A robot's cable bundle is clamped inside its cast foot, just before it turns upward. The place is too deep for tools, so the clamp must be closed on the bench and go in with the cables. This part carries it.
- Datum: the robot's vertical axis, x forward, on the tunnel floor.
- Two M6 threads in the floor at x −206, y ±36, within reach from the open rear at x −247.
- The floor ends at x −126; beyond it is a pit.
- The clamp is centred at x −64, is 30 mm long and 50 wide, and has two M6 screws at y ±16.5.
- Tunnel width: 184 mm.
- Somebody may pull the cables with 200 N.
- Yearly need: 2,000.

The clamp sits 142 mm ahead of the floor screws, and an upward pull on the cables lifts the plate off the floor, so its whole length bends. Mild steel plate 8 mm thick does it. A 200 N pull gives 200 x 142 = 28.4 N m at the screws, and on the 79 mm of width that their holes leave, that is 34 MPa. The same 8 mm gives the clamp's M6 screws a thread without nuts, which would catch on the floor as the bracket slides in.

The outline is a taper, 92 mm wide at the floor screws and 53 at the clamp, so the narrow end leads as it slides in. It needs no bends. It is laser-cut, tapped in a jig, tumbled so that no edge cuts a cable, and blackened. The 6.6 mm holes at the rear let the screws find their threads.

The model, in build123d:

```python
"""Harness bracket."""

import math
from collections import namedtuple
from build123d import *

CLEAR = {3: 3.4, 4: 4.5, 5: 5.5, 6: 6.6, 8: 9, 10: 11, 12: 13.5, 16: 18}


def polar(radius, angle, about=(0, 0)):
    return about[0] + radius * math.cos(math.radians(angle)), about[1] + radius * math.sin(math.radians(angle))


def circle_of(diameter, count, start=0, about=(0, 0)):
    return [polar(diameter / 2, start + 360 * k / count, about) for k in range(count)]


def grid(xs, ys):
    return [(x, y) for x in xs for y in ys]


def spans(circles):
    """The straight runs of a belt laid anticlockwise round circles (x, y, r); r < 0 is a hollow."""
    runs = []
    for (x0, y0, r0), (x1, y1, r1) in zip(circles, [*circles[1:], circles[0]]):
        out = math.degrees(math.atan2(y1 - y0, x1 - x0) - math.acos((r0 - r1) / math.hypot(x1 - x0, y1 - y0)))
        runs.append((polar(r0, out, (x0, y0)), polar(r1, out, (x1, y1))))
    return runs


def belt(circles, inset=0):
    """The face inside that belt."""
    runs, edges = spans([(x, y, r - inset) for x, y, r in circles]), []
    for (a, b), (c, _) in zip(runs, [*runs[1:], runs[0]]):
        edges += [Edge.make_line(a, b), Edge.make_tangent_arc(b, Vector(b) - Vector(a), c)]
    return Face(Wire(edges))


Clamp = namedtuple("Clamp", "bore length width height pitch")  # DIN 3015-1
CLAMP = Clamp(25, 50, 30, 36, 33)


def clamp_holes(x=0, y=0, turn=0):
    return circle_of(CLAMP.pitch, 2, turn - 90, (x, y))


Flat = namedtuple("Flat", "outline thickness holes taps windows", defaults=((), ()))  # holes and taps: (diameter, points)


def plate(outline, thickness, holes, taps=(), windows=()):
    with BuildPart() as piece:
        with BuildSketch():
            if len(outline) == 1:
                Circle(outline[0][2])
            else:
                add(belt(outline))
            for window in windows:
                add(belt(window), mode=Mode.SUBTRACT)
            for d, points in (*holes, *taps):
                with Locations(*points):
                    Circle(d / 2, mode=Mode.SUBTRACT)
        extrude(amount=thickness)
    return piece.part


BASE_CLAMP_X = -64
BRACKET = 8
SLIDE_HOLES = grid((-206,), (-36, 36))
HARNESS_BRACKET = Flat([(*SLIDE_HOLES[0], 10), (BASE_CLAMP_X + 10, -20, 5), (BASE_CLAMP_X + 10, 20, 5), (*SLIDE_HOLES[1], 10)], BRACKET, [(CLEAR[6], SLIDE_HOLES)], [(6, clamp_holes(BASE_CLAMP_X))])

result = plate(*HARNESS_BRACKET)
```
